The tip of a prosthetic little finger, needed 40 times a year, is pulled closed by a 0.8 mm cord that ends in it, with about 25 N. It hinges on the finger's first segment, which is about 17 mm wide there and offers a tongue 7.6 mm wide with a round hub of 5.8 mm radius; a rubber return spring, 8 x 4 mm and 16.5 mm long, lies along the axis, and its outer 2 mm at each end must be held by this piece. At rest this piece is bent 22 degrees toward the palm from the line of the first segment, and from there the joint moves from 15 degrees back to 75 degrees curled. The cord arrives over a lip centred 13.5 mm behind the axis and 8 mm to the palm side, measured along and square to the first segment, and the tip should lie about 45 mm from the axis, measured along the finger.

A tongue calls for a fork. Its slot is 8.4 mm wide, which leaves 0.4 mm each side and cheeks about 4 mm thick. At the slot's end a saddle of 5.95 mm radius rides on the hub with 0.15 mm of play and takes the cord's thrust, so the rubber only twists. Windows in the cheeks grip the spring's ends by 0.1 mm at each edge, behind funnel mouths that let it be pushed in from the side.

The cord enters over a lip of 3 mm radius and is knotted round a 4.6 mm post in a 12 x 5 mm pocket. The pocket opens at the pad, so a fitter can retie it.

The finger's last bend is a fixed 24 degrees, which saves a joint and still gives a hooked tip.

PETG suits a shape scaled to each wearer. It is printed on its side, so that the layers run along the finger.

The model, in build123d:

```python
"""Little end."""

import math
from functools import cache
from build123d import *

GAP = 0.4  # between printed pieces that move on each other
CHANNEL_D = 2.4
LIP_R = 3  # wherever a cord turns out of a channel
KNUCKLE_R = 15
FINGERS = {
    "Index": (1.5, (43, 27, 26), (22, 51, 81), 1, 0), "Middle": (0.5, (50, 32, 30), (18, 52, 82), 1, 3.5),
    "Ring": (-0.5, (46, 29, 28), (8, 57, 78), 0.95, 3), "Little": (-1.5, (34, 22, 23), (16, 38, 62), 0.9, -1)}
FINGER_TONGUE = 7.6
FINGER_CHEEK_R = 11.5
FINGER_TONGUE_R = 9
CHEEK_EDGE_R = 0.5
THUMB_END_L = 40
JOURNAL_R = 5.8
JOURNAL_PLAY = 0.15
SADDLE_FROM, SADDLE_TO = -12, 45  # degrees: the thrust stays between them as a joint curls
LINK_W, LINK_T = 8, 4
LINKS = {"Finger": (18.5, 3.2, 2, 3.5), "Little": (16.5, 3.2, 2, 2.5), "Thumb base": (30, 7, 6.5, 6), "Thumb end": (22, 6, 3, 6)}
END_LINKS = {"Index": "Finger", "Middle": "Finger", "Ring": "Little", "Little": "Little", "Thumb": "Thumb end"}
LINK_PRESS = 0.1
LINK_BARB = 0.4
LINK_LEAD = 0.3
PALM_LIP = (-KNUCKLE_R - LIP_R, -11)
LIPS = {"Index": (PALM_LIP, (16, -10.5), (-15, -8), (13, -4)), "Middle": (PALM_LIP, (16, -9), (-17, -8), (15, -5.5)),
        "Ring": (PALM_LIP, (16, -9), (-21, -8), (15, -5.5)), "Little": (PALM_LIP, (15, -8), (-13.5, -8), (14, -5.5)),
        "Thumb": ((-13, -15), (13, -13), (-16, -11.5), (13, -6))}
GROOVE_W = 2.8
TIE_L = 12
TIE_W = 5
TIE_POST_D = 4.6
FAR = 150  # cutters reach this far past the work


def middle_joint(name):
    """The finger's end piece on its base piece."""
    _, lengths, slopes, _, _ = FINGERS[name]
    return Pos(lengths[0], 0, 0) * Rot(0, slopes[1] - slopes[0], 0)


def polar(r, angle):
    return r * math.cos(math.radians(angle)), r * math.sin(math.radians(angle))


def spot(place, *point):
    return (place * Pos(*point)).position


def section(x, z, tilt, y0, y1, below, above, n):
    """A rounded outline in two halves, which meet at its lowest and highest points."""
    place, half, edges = Pos(x, (y0 + y1) / 2, z) * Rot(0, tilt, 0), (y1 - y0) / 2, []
    for way in (1, -1):
        points = []
        for k in range(13):
            up, side = polar(way, 180 + 15 * k)
            r = (abs(side) ** n + abs(up) ** n) ** (-1 / n)
            points.append(spot(place, 0, r * side * half, r * up * (above if up > 0 else below)))
        pace = 3 + way
        tangents = [Vector(0, turn * way * half * math.radians(15) / pace, 0) for turn in (-1, 1)]
        edges.append(Edge.make_spline(points, tangents, parameters=[pace * k for k in range(13)], scale=False))
    return Wire(edges)


def skin(rows, count=44):
    """A smooth solid through the rows, lofted at even steps on curves that never overshoot them."""
    steps = [math.hypot(b[0] - a[0], b[1] - a[1], b[4] - a[4]) for a, b in zip(rows, rows[1:])]
    rates = [[(v - u) / h for u, v in zip(a, b)] for a, b, h in zip(rows, rows[1:], steps)]
    slopes = [rates[0], *([2 * p * q / (p + q) if p * q > 0 else 0 for p, q in zip(a, b)] for a, b in zip(rates, rates[1:])), rates[-1]]
    sections = []
    for i in range(count):
        s, k = i * sum(steps) / (count - 1), 0
        while k < len(steps) - 1 and s > steps[k]:
            s, k = s - steps[k], k + 1
        t, h = s / steps[k], steps[k]
        sections.append(section(*((1 + 2 * t) * (1 - t) ** 2 * a + t * (1 - t) ** 2 * h * p + t * t * (3 - 2 * t) * b + t * t * (t - 1) * h * q
                                  for a, b, p, q in zip(rows[k], rows[k + 1], slopes[k], slopes[k + 1]))))
    return Solid.make_loft(sections)


def domed(rows, depth):
    """The rows, closed by a fingertip of that depth."""
    x, z, tilt, y0, y1, below, above, n = rows[-1]
    tip = []
    for angle in (25, 45, 62, 80):
        f, rise = polar(1, angle)
        dx, dz = polar(depth * rise, -tilt)
        tip.append((x + dx, z + dz, tilt, y0 * f, y1 * f, below * f, above * f, 2))
    return rows + tip


@cache
def finger_skin(name):
    """The whole finger, from its knuckle, with x along the first phalanx."""
    _, (first, second, third), slopes, girth, crown = FINGERS[name]
    bend, curl = slopes[1] - slopes[0], slopes[2] - slopes[0]
    middle = middle_joint(name)
    last = middle * Pos(second, 0, 0) * Rot(0, curl - bend, 0)
    level = Rot(0, -slopes[0], 0)
    stations = [  # on which phalanx, how far along it, tilt, half width, palm side, back
        (level, -18, -slopes[0], 9.5, 11, 18 + crown), (level, -5, -slopes[0], 9.8, 12, 21 + crown),
        (Pos(), 5, -slopes[0] / 2, 9.8, 12.5, 17 + crown),
        (Pos(), 0.45 * first, 0, 9.6, 11.5, 12.5 + crown / 2), (Pos(), first - 9, 0, 9.3, 10.4, 9.8), (middle, 0, bend / 2, 9.3, 10.2, 9.2),
        (middle, 9, bend, 9, 9.3, 8.4), (middle, second - 7, bend, 8.5, 8.2, 7.8), (last, 0, (bend + curl) / 2, 8.4, 8, 8),
        (last, 8, curl, 8.3, 8, 7.6), (last, third - 8, curl - 6, 7.6, 7.4, 6.8)]
    rows = [(spot(on, s, 0, 0).X, spot(on, s, 0, 0).Z, tilt, -half * girth, half * girth, palm * girth, back * girth, 2.2)
            for on, s, tilt, half, palm, back in stations]
    return skin(domed(rows, 8))


def across(sketch, y0, y1):
    """A side outline as a prism from y0 to y1."""
    return Solid.extrude(Plane.XZ.offset(-y0) * sketch.face(), (0, y1 - y0, 0))


def web_places(kind):
    """The length of a link's two webs, and where they lie."""
    length, middle, end, _ = LINKS[kind]
    web = (length - middle) / 2 - end
    return web, [(0, side * (middle + web) / 2, 0) for side in (1, -1)]


def web_room(kind):
    """Round, so that a link's two webs can twist."""
    web, places = web_places(kind)
    with BuildPart() as room:
        with Locations(*places):
            Cylinder(math.hypot(LINKS[kind][3], LINK_T) / 2 + 0.15, web, rotation=(90, 0, 0))
    return room.part.solids()


def link_seat(kind, tongue, reach):
    """The window that grips a link's anchors by their edges. Every mouth is a funnel, so that some 20 N push the link in;
    the barbs for its middle anchor are the tongue's, and here they fall in the open slot."""
    length, middle, end, _ = LINKS[kind]
    grip, barb = (LINK_W - 2 * LINK_PRESS, LINK_T), (LINK_W - 2 * LINK_BARB, LINK_T)
    mouth = (LINK_W + 2 * LINK_LEAD, LINK_T + 2 * LINK_LEAD)
    half = [(middle / 2, grip), (middle / 2 + 0.7, barb), (tongue / 2 + GAP / 2, mouth), (length / 2 - end, grip),
            (length / 2 - 0.6, grip), (length / 2 + 0.2, mouth), (reach, mouth)]
    with BuildPart() as seat:
        for y, size in [*((-y, size) for y, size in half[::-1]), *half]:
            with BuildSketch(Plane.XZ.offset(y)):
                Rectangle(*size)
        loft(ruled=True)
        add(web_room(kind))
    return seat.part


def fork_slot(tongue, reach, saddle=True):
    """The saddle at its end rides on the tongue's hub, and so keeps cheeks and shoulders apart under load."""
    with BuildSketch() as side:
        with Locations((reach + GAP, 0)):
            Rectangle(2 * reach + 20, 4 * reach, align=(Align.MAX, Align.CENTER))
        if saddle:
            Polygon((0, 0), polar(2 * reach, SADDLE_FROM), polar(2 * reach, SADDLE_TO), align=None, mode=Mode.SUBTRACT)
            Circle(JOURNAL_R + JOURNAL_PLAY)
    return across(side.sketch, -tongue / 2 - GAP, tongue / 2 + GAP)


def cheeks(cheek, lean):
    """All behind a fork's round cheeks."""
    with BuildSketch() as behind:
        Rectangle(FAR, FAR, rotation=lean, align=(Align.MAX, Align.CENTER))
        Circle(cheek, mode=Mode.SUBTRACT)
    return across(behind.sketch, -40, 40)


def cord_way(lips, roof, width=GROOVE_W):
    """A channel under the roof. Its floor ends in round lips, and beyond them it is open to the palm side, so that the cord can cut the corner."""
    with BuildSketch() as side:
        Polygon((roof[0][0], -25), (roof[-1][0], -25), *roof[::-1], align=None)
        with BuildSketch(mode=Mode.SUBTRACT):
            Polygon((lips[0][0], -30), (lips[-1][0], -30), *lips[::-1], align=None)
            offset(amount=LIP_R)
    return across(side.sketch, -width / 2, width / 2)


def over(lip, height=CHANNEL_D):
    return lip[0], lip[1] + LIP_R + height


def tie_pocket():
    """In the pad of a digit, from its centre line out: the cord is knotted round the post."""
    with BuildPart() as pocket:
        with BuildSketch(Plane.XY.offset(1)):
            SlotOverall(TIE_L, TIE_W)
        extrude(amount=-15)
        with Locations((0, 0, -3.2)):
            Cylinder(TIE_POST_D / 2, 2 * TIE_W, rotation=(90, 0, 0), mode=Mode.SUBTRACT)
    return pocket.part


def tie_place(name):
    """On the end piece."""
    if name == "Thumb":
        return Pos(THUMB_END_L - 17, 0, -1)
    _, lengths, slopes, _, _ = FINGERS[name]
    return Pos(lengths[1], 0, 0) * Rot(0, slopes[2] - slopes[1], 0) * Pos(lengths[2] - 17, 0, 0)


def tie_entry(name):
    """Where the cord's channel ends in the pocket."""
    return spot(tie_place(name), 2 - TIE_L / 2, 0, -2)


def end_cord_way(name):
    lip, entry = LIPS[name][3], tie_entry(name)
    last = entry.X, entry.Z - CHANNEL_D / 2 - LIP_R
    return [cord_way([lip, last], [(0, over(lip)[1]), over(lip), over(last)]), tie_place(name) * tie_pocket()]


name = "Little"

_, _, slopes, girth, _ = FINGERS[name]
with BuildPart() as end:
    add(middle_joint(name).inverse() * finger_skin(name))
    add(cheeks(FINGER_CHEEK_R * girth, (slopes[1] - slopes[0]) / 2), mode=Mode.SUBTRACT)
    add(fork_slot(FINGER_TONGUE, FINGER_TONGUE_R * girth), mode=Mode.SUBTRACT)
    fillet(end.edges(Select.NEW), CHEEK_EDGE_R)
    add(link_seat(END_LINKS[name], FINGER_TONGUE, 12), mode=Mode.SUBTRACT)
    add(end_cord_way(name), mode=Mode.SUBTRACT)

result = end.part
```
